Over the back of each digit of a hand exoskeleton runs a two-stage arm; this is its rear stage. Datum: centre of the lift axis; x across, y forward, z up.

- Lift axis: a joint block ends at x ±6.7, with 0.8 mm of felt outside it. Bushes of 5.3 mm run to x ±10.3 under 7.6 mm heads. Parts turning inside reach 12.9 mm from the axis.
- Knee axis at y 60: a 6.35 mm pin. The front links' inner faces stand at x ±11.7, with 0.8 mm of felt inside each.
- Knee limit 165°: each front link has a dog, 5.05 to 11 mm from the knee axis and reaching 3.6 mm inward. At the limit its upper flank lies 3° above the y axis.
- A 3.6 × 0.9 mm ribbon, with its plug already on, must be held above the knee.
- Loads: 10 N sideways at the knee; 825 N mm on the limit.
- 100 a year, up to 50 °C.

A fork, a stem and a cross barrel make this a T, printed lying in PETG so that the layers run along the stem. Fork and barrel bores are drilled in one jig, which keeps them parallel.

The fork arms are 2.6 mm thick and leave 0.2 mm under the heads. Its crown starts 13.6 mm from the axis, outside the 12.9 mm that turns within.

The stem is 7 mm thick. The knock acts 43.8 mm from the crown: 438 N mm / 33.7 mm³ = 13 MPa. The knee limit bends it harder, next to the barrel: 825 N mm / 33.7 mm³ = 24 MPa, about half of PETG's yield at room temperature; at 50 °C less is in hand. A 2 mm blend joins it to the barrel, which is 21.8 mm long between the felts and bored 6.6.

A lug at each end of the barrel, out to 7.2 mm radius, meets the dogs. They overlap by 2.15 × 2.8 mm, so each face carries 825 / 2 / 6.1 = 68 N at 11 MPa.

The ribbon runs through a loop on top. A 0.8 mm slit in one leg lets it in edgewise with a slight squeeze, so the plug need not pass through.

The part in build123d (millimetres):

```python
"""Main link."""

from math import acos, degrees
from build123d import *

lead_in = 0.3
eye_d = 5.5
barrel_bore = 6.6
felt_gap = 0.8
cross_l = 13.4
arm_t, arm_w = 2.6, 8.4  # of the fork's arms
arm_out = cross_l / 2 + felt_gap + arm_t
fork_corner, fork_depth, fork_edge = 8.5, 13.6, 0.4
main_l, stem_d, stem_blend, barrel_d, barrel_l = 60, 7, 2, 9.5, 21.8
loop_w, loop_l, loop_top, loop_corner, loop_edge, loop_slot = 8.6, 3, 7.9, 2, 0.5, (4.8, 1.6)
loop_floor, slot_corner = 4.8, 0.4
loop_slit = 0.8  # the ribbon slips in edgewise through one leg, with its plug on
knee_open = 165
dog_arc = 36
lug_r, lug_land, lug_l = 7.2, 10, 3.6


def rims(part, radius):
    """The round edges of that radius."""
    return part.edges().filter_by(GeomType.CIRCLE).filter_by(lambda e: abs(e.radius - radius) < 1e-3)


def ray(r, angle):
    return Vector(r, 0).rotate(Axis.Z, angle)


with BuildPart() as link:
    # Stem and barrel, blended
    with BuildSketch(Plane.XZ.offset(-main_l)):
        Circle(stem_d / 2)
    extrude(amount=main_l - fork_depth - arm_t / 2)
    with Locations((0, main_l)):
        Cylinder(barrel_d / 2, barrel_l, rotation=(0, 90, 90))
    fillet(link.edges().filter_by(GeomType.BSPLINE), stem_blend)
    # Fork
    with BuildPart():
        with BuildSketch():
            with Locations((0, fork_depth + arm_t)):
                RectangleRounded(2 * arm_out, 3 * fork_depth, fork_corner, align=(Align.CENTER, Align.MAX))
            with Locations((0, fork_depth)):
                RectangleRounded(2 * (arm_out - arm_t), 4 * fork_depth, fork_corner - arm_t, align=(Align.CENTER, Align.MAX), mode=Mode.SUBTRACT)
        extrude(amount=arm_w / 2, both=True)
        chamfer(faces().filter_by(Axis.Z).edges().filter_by(lambda e: e.bounding_box().max.Y > 0), fork_edge)
        with BuildSketch(Plane.YZ):
            Rectangle(fork_depth + arm_t, arm_w, align=(Align.MIN, Align.CENTER))
            Circle(arm_w / 2)
            Circle(eye_d / 2, mode=Mode.SUBTRACT)
        extrude(amount=arm_out, both=True, mode=Mode.INTERSECT)
    chamfer(rims(link, eye_d / 2).filter_by(lambda e: abs(e.arc_center.X) > arm_out - lead_in), lead_in)
    # Loop for the ribbon
    with BuildPart():
        with BuildSketch(Plane.XZ.offset(-main_l)):
            RectangleRounded(loop_w, loop_top, loop_corner, align=(Align.CENTER, Align.MIN))
        extrude(amount=loop_l / 2, both=True)
        fillet(faces().filter_by(Axis.Y).edges(), loop_edge)
        with BuildSketch(Plane.XZ.offset(-main_l)):
            with Locations((0, loop_floor + loop_slot[1] / 2)):
                RectangleRounded(*loop_slot, slot_corner)
                Rectangle(loop_w, loop_slit, align=(Align.MIN, Align.CENTER))
        extrude(amount=loop_l, both=True, mode=Mode.SUBTRACT)
    # A lug for the dog at each end of the barrel, its back tangent to it
    flank = knee_open - 180 + dog_arc / 2
    back = flank + lug_land + degrees(acos(barrel_d / 2 / lug_r))
    with BuildSketch(Plane.YZ.offset(barrel_l / 2 - lug_l), Plane.YZ.offset(-barrel_l / 2)):
        with Locations((main_l, 0)):
            Polygon((0, 0), ray(lug_r, flank), ray(lug_r, flank + lug_land), ray(barrel_d / 2, back), align=None)
    extrude(amount=lug_l)
    with Locations((0, main_l)):
        Cylinder(barrel_bore / 2, barrel_l, rotation=(0, 90, 0), mode=Mode.SUBTRACT)
    chamfer(rims(link, barrel_bore / 2).filter_by(lambda e: abs(e.arc_center.X) > barrel_l / 2 - lead_in), lead_in)

result = link.part
```
